This is the bottom of a robot's ring-shaped bumper (7 kg), which slides 18 mm fore and aft. Two a year, outdoors.

Datum: midway between the wheels; x sideways, y rearwards, in mm.

- The bumper's hoop and foam stand on it. Hoop, inside: x ±335, y -573 to 511, end arcs R516, corners R166, 5 thick. The foam starts 9 outside that face.
- Hoop screws, 4.2: (0, 503.4), (±190.4, 466.4), (0, -565.4), (±190.4, -528.4), (±327.5, 159), (±327.5, -221).
- Springs below, M5: (±62.6, ±475.6), (±168.6, ±447.2).
- Rubber buffers, M6: (±313, 0).
- Charging block below, M3: (±20, 503), (±56, 503).
- The base reaches x ±295, and its end fittings y ±417.
- It is lowered past four arms, 12 wide, at x ±136, which reach y -535 and 473.
- Wheels at y ±275 reach x 288.5, and must move out 14 and drop.

All its neighbours sit on one level, so the carrier is a single flat ring of 3 mm aluminium 6061, laser-cut and anodised. Its outer edge runs 15 mm outside the hoop's inner face, and so lies 6 mm under the foam.

The opening is 600 x 876 mm. It clears the base by 5 mm at the sides, and by 21 mm at the ends, of which the bumper's travel of 18 mm leaves 3. Beside the wheels it widens to x ±307: a wheel that has moved out to 302.5 still drops with 4.5 mm to spare. The ring is 50 mm wide along the sides and 43 mm at these reliefs, but only 15 mm for about 60 mm round each rear corner, where the opening follows the hoop's inner face. Nowhere does the opening cut in under the hoop, which stiffens the ring.

Four slots, 16 mm wide, let it down past the arms. The spring screws go into self-clinching nuts, because nobody can hold a loose nut inside the closed bumper. There is also a 120 x 40 mm slot at the front.

The model, in build123d:

```python
"""Bumper carrier. x and y are the brief's; z is the height above the ground, and the plate lies at 106 to 109."""

from math import sqrt
from build123d import *

axle_y = 275
floor_z = 62
plate_t = 4
chassis_y = 385
wall_z0 = floor_z + plate_t
bumper_x, bumper_front, bumper_rear, bumper_arc, bumper_corner = 384, 622, 560, 565, 215
foam_z = 109
foam_w = 40
bumper_y = (bumper_rear - bumper_front) / 2
carrier_t = 3
guard_t = 10
guard_centre = 30
guard_r = 462
carrier_z, carrier_inset, carrier_hole_y = foam_z - carrier_t, 34, 438
deck_hole_x = 298
carrier_relief = (307, 290)
switch_t = 4
hoop_t = 5
hoop_block_y = 190
hoop_block_angle = 22
hoop_inset = foam_w + switch_t
bumper_travel = 18
bearer_x = 136
bearer_t = 12
contact_y = 530
contact_deep = 32
buffer_x = 313
ledge_w = 20
ledge_t = 15
CLEAR = {2: 2.4, 2.5: 2.9, 3: 3.4, 4: 4.5, 5: 5.5, 6: 6.6, 8: 9, 2.9: 3.3, 4.2: 4.6}
PITCH = {2: 0.4, 2.5: 0.45, 3: 0.5, 4: 0.7, 5: 0.8, 6: 1, 8: 1.25}
CLINCH = {4: 5.4, 5: 6.4}  # holes for self-clinching nuts
Z = Vector(0, 0, 1)
HERE, FLIP = Location(), Rot(180, 0, 0)
HIGH = (Align.CENTER, Align.CENTER, Align.MAX)
PAIR = (1, -1)


def at(x, y, z, out):
    """A place whose z axis points along out."""
    return Location(Plane(origin=(x, y, z), z_dir=out))


def within(frames, places):
    return [frame * place for frame in frames for place in places]


sides = [HERE, Rot(0, 0, 180)]  # left and right, or rear and front
guard_screws = within(sides, [Pos(0, guard_centre, carrier_z - guard_t) * Rot(0, 0, a) * Pos(0, guard_r - 12, 0) * FLIP for a in (-22, -8, 8, 22)])
bumper_halves = [Pos(0, bumper_y, 0) * side * Pos(0, -bumper_y, 0) for side in sides]  # the bumper is the same either way round
hoop_r = bumper_arc - hoop_inset - hoop_t  # inside
hoop_arc = Pos(0, bumper_rear - bumper_arc, 0)
block_r = sqrt(hoop_r ** 2 - (ledge_w / 2) ** 2) - ledge_t / 2
hoop_blocks = within(bumper_halves, [hoop_arc * Rot(0, 0, k * hoop_block_angle) * Pos(0, block_r, foam_z) for k in (-1, 0, 1)] + [
    Pos(bumper_x - hoop_inset - hoop_t - ledge_t / 2, bumper_y + s * hoop_block_y, foam_z) * Rot(0, 0, 90) for s in PAIR])
hoop_screws = within(hoop_blocks, [Pos(0, 0, -carrier_t) * FLIP])
bearer_l = [round(reach - bumper_arc + sqrt(hoop_r ** 2 - (bearer_x + bearer_t / 2) ** 2) - bumper_travel - chassis_y) for reach in (bumper_rear, bumper_front)]
buffers = within(sides, [Pos(buffer_x, 0, wall_z0)])
buffer_h = carrier_z - wall_z0
buffer_screws = within(buffers, [Pos(0, 0, -plate_t) * FLIP]) + within(buffers, [Pos(0, 0, buffer_h + carrier_t)])
contact_block_screws = [at(s * x, contact_y - contact_deep + 5, carrier_z - 5, -Z) for s in PAIR for x in (20, 56)]  # inside the hoop


def holes(places, d, depth=12, above=0, home=HERE):
    """Plain holes down the z axis of each place; home is where the piece stands."""
    with Locations([home.inverse() * place * Pos(0, 0, above) for place in places]):
        Cylinder(d / 2, depth + above, align=HIGH, mode=Mode.SUBTRACT)


def tapped(places, d, depth=16, home=HERE):
    """Metric threads; the core hole runs three pitches further."""
    core, bottom = (d - PITCH[d]) / 2, depth + 3 * PITCH[d]
    tool = turned((0, 0), (d / 2, 0), (d / 2, -depth), (core, -depth), (core, -bottom), (0, -bottom - 0.6 * core))
    with Locations([home.inverse() * place for place in places]):
        add(tool, mode=Mode.SUBTRACT)


def turned(*profile):
    """A profile of (radius, height) points revolved about z."""
    with BuildPart() as body:
        with BuildSketch(Plane.XZ):
            with BuildLine():
                Polyline(*profile, close=True)
            make_face()
        revolve()
    return body.part


def bumper_outline(inset):
    x, r = bumper_x - inset, bumper_arc - inset
    sag = r - sqrt(r * r - x * x)
    front, rear = inset - bumper_front, bumper_rear - inset
    with BuildSketch() as shape:
        with BuildLine():
            ThreePointArc((-x, front + sag), (0, front), (x, front + sag))
            Line((x, front + sag), (x, rear - sag))
            ThreePointArc((x, rear - sag), (0, rear), (-x, rear - sag))
            Line((-x, rear - sag), (-x, front + sag))
        make_face()
        fillet(shape.vertices(), bumper_corner - inset)
    return shape.sketch


with BuildPart() as carrier:
    with BuildSketch(Plane.XY.offset(carrier_z)):
        add(bumper_outline(carrier_inset))
        with BuildSketch(mode=Mode.SUBTRACT):
            RectangleRounded(2 * deck_hole_x + 4, 2 * carrier_hole_y, 40)
            with GridLocations(0, 2 * axle_y, 1, 2):
                RectangleRounded(2 * carrier_relief[0], carrier_relief[1], 20)
            add(bumper_outline(hoop_inset + hoop_t), mode=Mode.INTERSECT)
        for side, length in zip(sides, bearer_l):  # it passes the bearers on its way down
            with Locations([side * Pos(s * bearer_x, chassis_y, 0) for s in PAIR]):
                RectangleRounded(bearer_t + 4, 2 * length + 4, 3, mode=Mode.SUBTRACT)
        with Locations((0, 92 - bumper_front)):
            SlotOverall(120, 40, mode=Mode.SUBTRACT)
    extrude(amount=carrier_t)
    holes(guard_screws, CLINCH[5], guard_t + carrier_t)
    holes(buffer_screws[2:], CLEAR[6])
    holes(hoop_screws, CLEAR[4.2])
    tapped(contact_block_screws, 3)

result = carrier.part
```
